- Carries a track's idler wheel and moves lengthwise to set the track's tension. The same piece serves lower and upper idlers, turned over. 400 a year.
- Datum: the idler's axis; x forward, y toward the stop dowel, z across.
- Guides: two 5 mm steel plates, inner faces at z ±30, each with a slot 64.2 mm high about the axis. The plates end at x -32.
- Bearings: two 25 x 52 x 15, outer faces at z ±35, with a 40 mm spacer between their inner rings. Wheel parts turn just outside z ±35.
- An M20 screw pushes along x at the axis height, from the front.
- An 8 mm dowel across the plates at x 13, y 42 ends the travel: 45 mm forward, 15 mm back.
- Worst track pull: 9.0 kN against the screw and 5.9 kN across the slots. A skid turn drags the idler along z with 3.4 kN.
- Mud; moved a few times a year.

Bearing seats, guide faces and end stop have to be true to each other, so one milled block of 6061-T6 holds them all. It is anodised, as it rubs on the steel plates.

The block is 76 mm long. Its body is 63.5 mm high and 70 mm wide, and runs in both slots with 0.7 mm of play. A flange 59 mm wide rises to y 42 between the plates and takes side forces. At full take-up, 53 mm of the block is still in the slots: 5.9 kN over 53 x 10 mm is 11 MPa.

One bearing seat is 15 mm deep and the other 15.6, so only one outer ring meets its shoulder and the spacer sets the other. The 46 mm bore between them leaves the shoulders.

A notch in the flange, 68 mm long and 4.5 mm deep, gives the dowel its 60 mm of travel. In front, 10 mm of metal stands between seat and screw.

The part in build123d (millimetres):

```python
"""Tension slide. Runs in the forks of the frame plates, with a flange between them. The dowel in the notch ends its travel."""

import math
from build123d import *

WHEEL_SEAT = 52
WHEEL_BEARING_W = 15
WHEEL_PRESS, WHEEL_FLOAT = 0.02, 0.6  # the outer rings are a light press in their seats, and only one meets a shoulder
HUB_SEAT = WHEEL_SEAT - WHEEL_PRESS
HUB_HALF = 35
HUB_BORE = 46
SEAT_V = HUB_HALF - WHEEL_BEARING_W
FRAME_V = 30
SLIDE_BACK, SLIDE_FRONT, SLIDE_TOP, PAD_H, SLIDE_PLAY = 40, 36, 42, 64, 0.5
TAKE_UP = 15
SLACKEN = 45
DOWEL_D, DOWEL_AT, NOTCH_DEPTH = 8, (13, SLIDE_TOP), 4.5
NOTCH = (DOWEL_AT[0] - DOWEL_D / 2 - SLACKEN, DOWEL_AT[0] + DOWEL_D / 2 + TAKE_UP)


def polar(length, angle, start=(0, 0)):
    return start[0] + length * math.cos(math.radians(angle)), start[1] + length * math.sin(math.radians(angle))


def bearing_of(a, b=(0, 0)):
    """The direction from b to a, in degrees."""
    return math.degrees(math.atan2(a[1] - b[1], a[0] - b[0]))


def section(*rows):
    """Half the section of a round piece about Z, from rows of (diameter, z) or (diameter, z, chamfer)."""
    corners, points = [(row[0] / 2, row[1]) for row in rows], []
    for k, (row, corner) in enumerate(zip(rows, corners)):
        neighbours = (corners[k - 1], corners[(k + 1) % len(rows)])
        points += [polar(row[2], bearing_of(other, corner), corner) for other in neighbours] if len(row) > 2 else [corner]
    with BuildSketch(Plane.XZ) as sketch:
        Polygon(*points, align=None)
    return sketch.sketch


def block(x, y, z, mode=Mode.ADD):
    """A box between three pairs of limits, in the part being built."""
    with Locations(tuple(sum(pair) / 2 for pair in (x, y, z))):
        Box(*(abs(b - a) for a, b in (x, y, z)), mode=mode)


def both(size):
    return -size / 2, size / 2


length = (-SLIDE_BACK, SLIDE_FRONT)
with BuildPart() as part:
    block(length, (0, SLIDE_TOP), both(2 * (FRAME_V - SLIDE_PLAY)))
    block(length, both(PAD_H - SLIDE_PLAY), both(2 * HUB_HALF))
    with BuildSketch():
        with Locations((sum(NOTCH) / 2, SLIDE_TOP)):
            RectangleRounded(NOTCH[1] - NOTCH[0], 2 * NOTCH_DEPTH, DOWEL_D / 2)
    extrude(amount=HUB_HALF, both=True, mode=Mode.SUBTRACT)
    upper, lower = (((HUB_BORE, seat), (HUB_SEAT, seat), (HUB_SEAT, HUB_HALF - 1), (HUB_SEAT + 2, HUB_HALF), (0, HUB_HALF)) for seat in (SEAT_V - WHEEL_FLOAT, SEAT_V))
    revolve(section(*upper, *((d, -z) for d, z in lower[::-1])), Axis.Z, mode=Mode.SUBTRACT)

result = part.part
```
